- Sheet for the two toothed cores of a stepper rotor, 200 steps a turn.
- A core is 4.5 mm high and has nine sheets; eight are of this kind, so 16 a motor and 1.6 million a year.
- It is pressed on a knurled seat of 5.04 mm.
- It runs in a stator bore of 22.14 mm with 0.07 mm of air a side, once its teeth are ground to 22 mm on the shaft.
- A ring magnet, 20 mm across and 1 mm thick, lies between the cores.
- Both cores use the same sheet. One is turned over, and the two must then stand half a tooth pitch apart, set by the press tool.
- The sheets of a core must hold together before pressing, with their teeth in line.

Two hundred steps from two cores half a pitch apart take 200/4 = 50 teeth. On a 22 mm rotor the pitch is 1.38 mm: teeth 0.55 mm wide, with gaps 0.6 mm deep and rounded at the root. The sheet is stamped in a progressive die from 0.5 mm M400-50A, with a 5 mm bore that presses on the knurl. The teeth are drawn as ground; the die must cut them longer by the grinding stock.

Two index holes of 1.5 mm lie 8 mm from the centre, a quarter pitch (1.8°) off the nearest tooth. When a core is turned over about the line through them, that 1.8° changes side. Pins in the holes of both cores therefore set them 3.6° apart, which is the half pitch, and one die serves both. The magnet covers the holes between the cores, so the press tool has a pair of pins at each end, in line with each other.

Four half-sheared pegs, 1.52 mm across in holes of 1.5 mm and 6.5 mm out, lock the sheets. They sit 54° to each side of the index line, so a sheet fits only as stamped or half a turn on. Half a turn is 25 whole teeth, and the teeth line up either way.

The part in build123d (millimetres):

```python
"""Rotor lamination."""

import math
from build123d import *

SHEET = 0.5
PEG_H = 0.25
PEG_PRESS = 0.02
ROTOR_D = 22
ROTOR_TEETH = 50
ROTOR_TOOTH_W, ROTOR_GAP_H, ROTOR_GAP_R = 0.55, 0.6, 0.3
ROTOR_PEG_D, ROTOR_PEG_R, ROTOR_PEG_ANGLE, CORE_BORE = 1.5, 6.5, 54, 5  # a sheet fits only as stamped or half a turn on, which is 25 whole teeth
INDEX_D, INDEX_R = 1.5, 8
ON_BASE = (Align.CENTER, Align.CENTER, Align.MIN)


def polar(r, degrees):
    return r * math.cos(math.radians(degrees)), r * math.sin(math.radians(degrees))


def gap_corners(r, width, depth, root_r, over):
    """The vee between two teeth on the circle r, run on by over past its mouth; root_r rounds it. depth is positive outward."""
    way, mouth = math.copysign(1, depth), math.sqrt(r * r - width * width / 4)
    centre = abs(r + depth - mouth) - root_r
    flank = math.atan2(width / 2, centre) - math.asin(root_r / math.hypot(width / 2, centre))
    half = width / 2 + over * math.tan(flank)
    return [(mouth - way * over, -half), (mouth + way * width / 2 / math.tan(flank), 0), (mouth - way * over, half)]


def tooth_gap(r, width, depth, root_r):
    with BuildSketch(mode=Mode.PRIVATE) as gap:
        Polygon(*gap_corners(r, width, depth, root_r, 0.2)[:: 1 if depth > 0 else -1], align=None)
        fillet(gap.vertices().sort_by(Axis.Y)[1], root_r)
    return gap.sketch


ROTOR_GAP_W = math.pi * ROTOR_D / ROTOR_TEETH - ROTOR_TOOTH_W
ROTOR_GAP_ANGLES = [(k + 1 / 4) * 360 / ROTOR_TEETH for k in range(ROTOR_TEETH)]
ROTOR_PEGS = [polar(ROTOR_PEG_R, a + s * ROTOR_PEG_ANGLE) for a in (0, 180) for s in (-1, 1)]
INDEX_HOLES = [(-INDEX_R, 0), (INDEX_R, 0)]


def lamination(outline, pegs, peg_d, end):
    """A sheet with half-sheared interlocks; the end sheet of a stack has holes in their place."""
    # The die's opening is PEG_PRESS wider than its punch, so each peg is a press fit in the next sheet's hole
    with BuildPart() as sheet:
        extrude(outline, SHEET)
        with Locations(*pegs):
            Cylinder(peg_d / 2, SHEET if end else PEG_H, align=ON_BASE, mode=Mode.SUBTRACT)
        if not end:
            with Locations(*[(x, y, SHEET) for x, y in pegs]):
                Cylinder((peg_d + PEG_PRESS) / 2, PEG_H, align=ON_BASE)
    return sheet.part


end = False

gap = tooth_gap(ROTOR_D / 2, ROTOR_GAP_W, -ROTOR_GAP_H, ROTOR_GAP_R)
with BuildSketch() as outline:
    Circle(ROTOR_D / 2)
    Circle(CORE_BORE / 2, mode=Mode.SUBTRACT)
    with PolarLocations(0, ROTOR_TEETH, ROTOR_GAP_ANGLES[0]):
        add(gap, mode=Mode.SUBTRACT)
    with Locations(*INDEX_HOLES):
        Circle(INDEX_D / 2, mode=Mode.SUBTRACT)

result = lamination(outline.sketch, ROTOR_PEGS, ROTOR_PEG_D, end)
```
